- Centre frame of an oil-sealed vacuum pump: joins motor, pump cartridge and oil box. 2,400 yearly, 15–35 °C rooms.
- Datum: shaft axis, x towards inlet, y up; z from the motor adaptor's face, which a 1 mm sheet covers.
- Adaptor: M8 at (±72.5,−79), (72.5,104), (−16,104); 6 mm dowels at (26,104), (−58,−83).
- Cartridge, z=100: spigot 59.92; M8 at (±49,66), (±40,−60), 18 mm engaged; 20 mm inlet (38,44); 8 mm ballast way (−45,40).
- Oil box, z=100: M6 at (±77,−79), (±77,103); O-ring 140 × 191, centred on y=9.5.
- Top, y=116, (x,z): G3/4 inlet (38,35); M12 × 1 ballast stem (−45,46), seat 38 mm down; M10 eye bolt (0,57), 500 N; cover screws M4 (62,12), (62,70), (−45,33), (−45,59).
- Skids, y=−90: M8 at x=±65, z=34, 68.
- Side covers, x=±84: M5 at y=−79, 99, z=50.
- Fan, 150 mm, z=3–15.5, blows along the oil box's sides.

One piece has to hold motor and cartridge in line, carry two gas passages and still let the fan's air out. At 2,400 a year I cast it in A356 in a gravity die, mill all six sides and paint it.

The sides stay open round the coupling. The back wall narrows to 74 mm from the axis, so a gap of about 10 mm inside each side cover leads air to the oil box.

That wall is 14 mm thick, too thin for 18 mm of tie bolt thread, so bosses run 20 mm further behind it. The feet are about 24 mm thick and take the skid screws in blind holes.

The inlet drops through a 20 mm bore and turns back to the cartridge. The web round it stops at z=18, 2.5 mm behind the fan.

One adaptor dowel fits a 6.02 mm hole and locates. The other has 6.3 mm and only stops turning, so the spacing of the two isn't critical across the joint.

CAD program (build123d, mm):

```python
"""Centre block."""

from collections import namedtuple
from math import radians, tan
from build123d import *

CUT = Mode.SUBTRACT
ON = (Align.CENTER, Align.CENTER, Align.MIN)
FRONT = (0, 0, -1)
BACK = (0, 0, 1)
UP = (0, 1, 0)
DOWN = (0, -1, 0)
SIDES, DRILL_POINT, LEAD_SLOPE = (1, -1), 0.3, tan(radians(30))
Hole = namedtuple("Hole", "name how places out d depth pitch through lead", defaults=(0, False, 0))


def pairs(*places):
    """Each place and its mirror image across the pump's middle."""
    return [(s * x, *rest) for x, *rest in places for s in SIDES]


def level(z, places):
    return [(x, y, z) for x, y in places]


HALF_WIDTH = 85
BASE = -90
TOP = 117
SKID_W = 40
SKID_X = HALF_WIDTH - SKID_W / 2
SKID_SCREWS = (34, 68)
COVER_T = 1
COVER_SCREWS = (-79, 99)
PORT_D = 26.44
PORT_PITCH = 1.814
PORT_LEAD = 3
PORT_SEAT_D = 32
GLAND_DEPTH = 1.6
SPIGOT_D = 60
TIE_BOLTS = pairs((49, 66), (40, -60))
DOWEL_SLIP = 6.02
INTAKE = (38, 44)
INTAKE_D = 20
BALLAST = (-45, 40)
CORNER_SCREWS = [*pairs((72.5, -79)), (72.5, 104)]
ADAPTOR_DOWELS = [(26, 104), (-58, -83)]
ADAPTOR_SCREWS = [*CORNER_SCREWS, (-16, 104)]  # the fourth stands clear of the motor's mains inlet
SHROUD_T = 1
BLOCK_L, BLOCK_X, BLOCK_TOP, BLOCK_WALL, WAIST, BLOCK_DRAFT = 100, HALF_WIDTH - COVER_T, TOP - COVER_T, 14, 74, 1.5
INLET_AT, INLET_TAP, KNOB_AT = (INTAKE[0], BLOCK_TOP, 35), 19, (BALLAST[0], BLOCK_TOP, 46)
TOP_SCREWS, BOX_SCREWS = [(62, 12), (62, 70)], pairs((77, -79), (77, 103))
KNOB_SCREWS = [(KNOB_AT[0], KNOB_AT[2] + s * 13) for s in SIDES]  # hold the top cover where the stem opens against it; a spanner reaches them under the open knob
LIFT_AT = (0, BLOCK_TOP, 57)  # thread for a hoist's eye bolt, over the centre of mass
GROOVES, GROOVE_W = [((0, 0), 64), (INTAKE, 24), (BALLAST, 12)], 3
STEM_SEAT = 38
STEM_SEAT_D = 6.8
STEM_STOP = 14
STEM_PITCH = 1
FILTER_AT = (BALLAST[0], 83, 30)
BOX_X = 70
BOX_FLOOR = -82
BOX_ROOF = 101
BOX_WALL = 4
BOX_RING_Y = (BOX_FLOOR - BOX_WALL, BOX_ROOF + BOX_WALL)
BOX_RING_R = 12


def drill(holes):
    """Cuts holes into the piece in work; a tap drill runs on three pitches, a reamer's drill 1 mm."""
    tools = []
    for h in holes:
        r, pilot, run_on = h.d / 2, (h.d - (h.pitch or 0.2)) / 2, h.depth + (3 * h.pitch or 1)
        end = [(0, -h.depth - DRILL_POINT * h.d * (h.how == "drill" and not h.through))]
        if h.how in ("tap", "ream") and not h.through:
            end = [(pilot, -h.depth), (pilot, -run_on), (0, -run_on - DRILL_POINT * 2 * pilot * (h.d <= 10))]
        mouth = [(r + LEAD_SLOPE * h.lead, 0), (r, -h.lead)] if h.lead else [(r, 0)]
        tool = Solid.revolve(half_section([(0, 0), *mouth, (r, -h.depth), *end]), 360, Axis.Z)
        tools += [Plane(p, z_dir=h.out).location * tool for p in h.places]
    add(tools, mode=CUT)


def half_section(profile):
    """The half section of a round piece, from its (radius, height) corners."""
    return Face(Wire.make_polygon([(r, 0, z) for r, z in profile]))


def port_holes(name, places, out, depth, through=False):
    return [Hole(f"{name} seal seat", "mill", places, out, PORT_SEAT_D, GLAND_DEPTH), Hole(f"{name} lead-in", "mill", places, out, 27, PORT_LEAD),
            Hole(f"{name} G3/4", "tap", places, out, PORT_D, depth, PORT_PITCH, through)]


BLOCK_HOLES = [
    Hole("Register for the front plate", "bore", [(0, 0, BLOCK_L)], BACK, SPIGOT_D, BLOCK_WALL, through=True),
    Hole("Inlet passage", "drill", level(BLOCK_L, [INTAKE]), BACK, INTAKE_D, BLOCK_L - INLET_AT[2] + 1),
    Hole("Tie bolts", "tap", level(BLOCK_L, TIE_BOLTS), BACK, 8, 22.5, 1.25),
    Hole("Oil box screws", "tap", level(BLOCK_L, BOX_SCREWS), BACK, 6, 16, 1),
    Hole("Adaptor screws", "tap", level(SHROUD_T, ADAPTOR_SCREWS), FRONT, 8, 19, 1.25),
    Hole("Locating dowel", "ream", level(SHROUD_T, ADAPTOR_DOWELS[1:]), FRONT, DOWEL_SLIP, 12),
    Hole("Dowel against turning", "drill", level(SHROUD_T, ADAPTOR_DOWELS[:1]), FRONT, 6.3, 12),
    Hole("Filter seat", "flat", [FILTER_AT], FRONT, 10, 5),
    Hole("Ballast air way", "drill", [FILTER_AT], FRONT, 4, KNOB_AT[2] - FILTER_AT[2]),
    Hole("Inlet bore", "drill", [INLET_AT], UP, INTAKE_D, BLOCK_TOP - INTAKE[1] + 2),
    *port_holes("Inlet", [INLET_AT], UP, INLET_TAP),
    Hole("Ballast seat", "drill", [KNOB_AT], UP, STEM_SEAT_D, BLOCK_TOP - BALLAST[1]),
    Hole("Ballast chamber", "flat", [KNOB_AT], UP, 11, STEM_SEAT),
    Hole("Bore for the stem's seal", "mill", [KNOB_AT], UP, 14, STEM_STOP, lead=1.5),
    Hole("Stem thread", "tap", [KNOB_AT], UP, 12, 31, STEM_PITCH),
    Hole("Skid screws", "tap", pairs(*[(SKID_X, BASE, z) for z in SKID_SCREWS]), DOWN, 8, 16.5, 1.25),
    *[Hole("Side cover screws", "tap", [(s * BLOCK_X, y, BLOCK_L / 2) for y in COVER_SCREWS], (s, 0, 0), 5, 10.5, 0.8) for s in SIDES],
]
BLOCK_JIG = [Hole("Top cover screws", "tap", [(x, BLOCK_TOP, z) for x, z in TOP_SCREWS + KNOB_SCREWS], UP, 4, 9.5, 0.7), Hole("Lifting thread", "tap", [LIFT_AT], UP, 10, 26, 1.5, True),
             Hole("Ballast passage", "drill", level(BLOCK_L, [BALLAST]), BACK, 8, BLOCK_L - KNOB_AT[2] + 4)]


def box_ring_outline(grow=0):
    """The line of the O-ring round the oil box's mouth"""
    with BuildSketch() as outline, Locations((0, sum(BOX_RING_Y) / 2)):
        RectangleRounded(2 * (BOX_X + grow), BOX_RING_Y[1] - BOX_RING_Y[0] + 2 * grow, BOX_RING_R + grow)
    return outline.sketch


def block_casting(stock=1):
    """Back wall, top beam, floor and two feet; the sides stay open round the coupling"""
    wide, floor, beam, foot, inner = BLOCK_X + 3.5, BASE + 13, 90, -65, BLOCK_L - BLOCK_WALL
    with BuildPart() as part:
        with BuildSketch(Plane.XY.offset(BLOCK_L + stock)) as outline:
            with Locations((0, (BLOCK_TOP + BASE) / 2)):
                Rectangle(2 * wide, BLOCK_TOP - BASE + 7)
            chamfer(outline.vertices().group_by(Axis.Y)[-1], 17)
            with Locations(*pairs((WAIST + 15, (beam + foot) / 2))):
                RectangleRounded(30, beam - foot - 4, 4, mode=CUT)  # cooling air leaves here along the oil box's sides
        extrude(amount=-BLOCK_L - 2 * stock, taper=BLOCK_DRAFT)
        with BuildPart(mode=CUT) as room:
            with BuildSketch(Plane.XY.offset(-2 * stock)) as opening:
                Polygon((-110, beam + 2), (-110, foot - 2), (-54, foot - 2), (-54, floor - 2), (54, floor - 2), (54, foot - 2), (110, foot - 2), (110, beam + 2), align=None)
                fillet(opening.vertices(), 5)
            extrude(amount=inner + 2 * stock, taper=BLOCK_DRAFT)
            fillet(room.faces().sort_by(Axis.Z)[-1].edges(), 2.5)
        for (x, y), width, front in ((INTAKE, 34, INLET_AT[2] - 17), (BALLAST, 23, FILTER_AT[2])):  # webs that hold the passages
            with BuildSketch(Plane.XY.offset(inner + 1)):
                SlotCenterPoint((x, (y + beam + 6) / 2), (x, y), width)
            extrude(amount=front - inner - 1, taper=BLOCK_DRAFT)
        with BuildSketch(Plane.XY.offset(inner + 1)), Locations(*TIE_BOLTS):
            Circle(11)
        extrude(amount=-21, taper=5)
        with Locations((0, 0, inner - 1)):
            Cone(SPIGOT_D / 2 - 1.5, SPIGOT_D / 2 - 2.3, BLOCK_WALL + 2 + stock, align=ON, mode=CUT)
    return part.part


with BuildPart() as part:
    add(block_casting())
    with Locations((0, (BLOCK_TOP + BASE) / 2, SHROUD_T)):
        Box(2 * BLOCK_X, BLOCK_TOP - BASE, BLOCK_L - SHROUD_T, align=ON, mode=Mode.INTERSECT)
    with BuildSketch(Plane.XY.offset(BLOCK_L)):
        add(box_ring_outline(GROOVE_W / 2))
        add(box_ring_outline(-GROOVE_W / 2), mode=CUT)
        for place, d in GROOVES:
            with Locations(place):
                Circle(d / 2 + GROOVE_W)
                Circle(d / 2, mode=CUT)
    extrude(amount=-GLAND_DEPTH, mode=CUT)
    drill(BLOCK_HOLES + BLOCK_JIG)

result = part.part
```
